- This gear sits on the lower end of a toy's vertical drive shaft and turns a level axle at the same speed.
- Heights are measured from the point where the two axes cross at right angles.
- Mating gear on the axle: nylon, 11 teeth, module 1, 25° pressure angle, teeth from 3.4 to 6.7 mm along its own axis. Its hub rises to 2.3 mm.
- Shaft: 2 mm steel, knurled, coming from above and ending at 3.5 mm.
- The swivelling axle mount has its roof at 8.15 mm and leaves a radius of 7 mm. It turns about the shaft and may rest on the gear.
- Normal torque is up to 24 mN m at 115 rpm, both ways. When a child presses on the toy and shoves it, 132 mN m.
- Grease and some floor dust. 100,000 a year.

Equal speed at a right angle makes this a mitre gear with the mate's own numbers: 11 teeth, module 1, 25 degrees. It is moulded in acetal, which runs well on the nylon mate.

The shove sets the size, as it is over five times the running torque. The teeth run from 3.4 to 6.7 mm and are trimmed to about 12.3 mm across, so they turn freely in the 7 mm radius. They are estimated to bear 300 mN m, still to be tested.

A small hub, 4.6 mm across, runs up to 8 mm and leaves 0.15 mm under the mount's roof. Any rubbing there is at a small radius, so it hardly disturbs the swivel. The lower hub ends at 2.7 mm, 0.4 above the mate's hub.

The bore is blind with a 0.8 mm floor. The shaft stops on it, and that puts the teeth at the right height.

The model, in CadQuery:

```python
"""Drive pinion."""

import math
import cadquery as cq

DRAFT = 0.6
LEAD = 0.3  # lead-in chamfers
PRESSED_D = 1.98
BLIND = 0.8  # the floor of a blind bore, on which its shaft stops when it is pressed in
FINAL_MODULE, FINAL_TEETH, FINAL_ANGLE, FINAL_BACKLASH = 1, 11, 25, 0.12
MITRE_FACES, MITRE_R, MITRE_HUB_D = (3.4, 6.7), 6.2, 4.6  # front and back of the teeth
PINION_HUB = (2.7, 8)


def tan(degrees):
    return math.tan(math.radians(degrees))


def polar(r, degrees):
    return r * math.cos(math.radians(degrees)), r * math.sin(math.radians(degrees))


def turned(outline, x=0, y=0):
    """A solid of revolution about an upright axis, from points (radius, height)."""
    solid = cq.Workplane("XZ").polyline(outline).close().revolve(360, (0, 0, 0), (0, 1, 0))
    return solid.rotate((0, 0, 0), (0, 0, 1), 37).translate((x, y, 0))


def post(x, y, d, root, tip, draft=DRAFT):
    """A drafted round post from height root to height tip, where it has its diameter."""
    return turned([(0, root), (d / 2 + abs(tip - root) * tan(draft), root), (d / 2, tip), (0, tip)], x, y)


def bore(x, y, d, mouth, floor, draft=0):
    """The pin that forms a hole of diameter d, with a lead-in at its mouth."""
    way, r = math.copysign(1, floor - mouth), d / 2
    return turned([(0, mouth), (r + LEAD, mouth), (r, mouth + way * LEAD), (r - abs(floor - mouth) * tan(draft), floor), (0, floor)], x, y)


def toothed(teeth, root, base, tip, half):
    """The outline of a ring of teeth, the first along +x; half(r): half a tooth's angle at that radius. Under the base circle the flanks are radial."""
    start = max(base, root)
    middle = 0.6 * start + 0.4 * tip
    outline = cq.Workplane("XY").moveTo(*polar(root, -half(start)))
    for k in range(teeth):
        at = 360 * k / teeth
        if k > 0:
            outline = outline.lineTo(*polar(root, at - half(start)))
        if start > root:
            outline = outline.lineTo(*polar(start, at - half(start)))
        outline = (
            outline.threePointArc(polar(middle, at - half(middle)), polar(tip, at - half(tip)))
            .lineTo(*polar(tip, at + half(tip)))
            .threePointArc(polar(middle, at + half(middle)), polar(start, at + half(start)))
        )
        if start > root:
            outline = outline.lineTo(*polar(root, at + half(start)))
    return outline.close().val()


def mitre_teeth():
    """Spherical involutes about the apex, between the front and back faces and inside the rim."""
    (front, back), pitch, cone = MITRE_FACES, FINAL_MODULE * FINAL_TEETH / 2, math.radians(45)
    base = math.asin(math.sin(cone) * math.cos(math.radians(FINAL_ANGLE)))
    root, tip = (cone + math.atan(depth * FINAL_MODULE * math.sin(cone) / pitch) for depth in (-1.25, 1))

    def involute(a):
        return math.acos(min(math.cos(a) / math.cos(base), 1)) / math.sin(base) - math.acos(min(math.tan(base) / math.tan(a), 1))

    def half(r):
        return math.degrees((math.pi * FINAL_MODULE / 2 - FINAL_BACKLASH) / (2 * pitch) + involute(cone) - involute(math.atan(r)))

    sections = [
        toothed(FINAL_TEETH, *(z * math.tan(a) for a in (root, base, tip)), lambda r: half(r / z)).moved(cq.Location((0, 0, z)))
        for z in (front, back)
    ]
    teeth = cq.Workplane(obj=cq.Solid.makeLoft(sections, True))
    return teeth.intersect(post(0, 0, 2 * MITRE_R - 0.2, back + 0.5, front - 1, 1))


hub = PINION_HUB
hole = bore(0, 0, PRESSED_D, PINION_HUB[1], PINION_HUB[0] + BLIND)

gear = mitre_teeth()
for face, way, end in zip(MITRE_FACES, (1, -1), hub):
    gear = gear.union(post(0, 0, MITRE_HUB_D, face + way * 0.5, end))

result = gear.cut(hole)
```
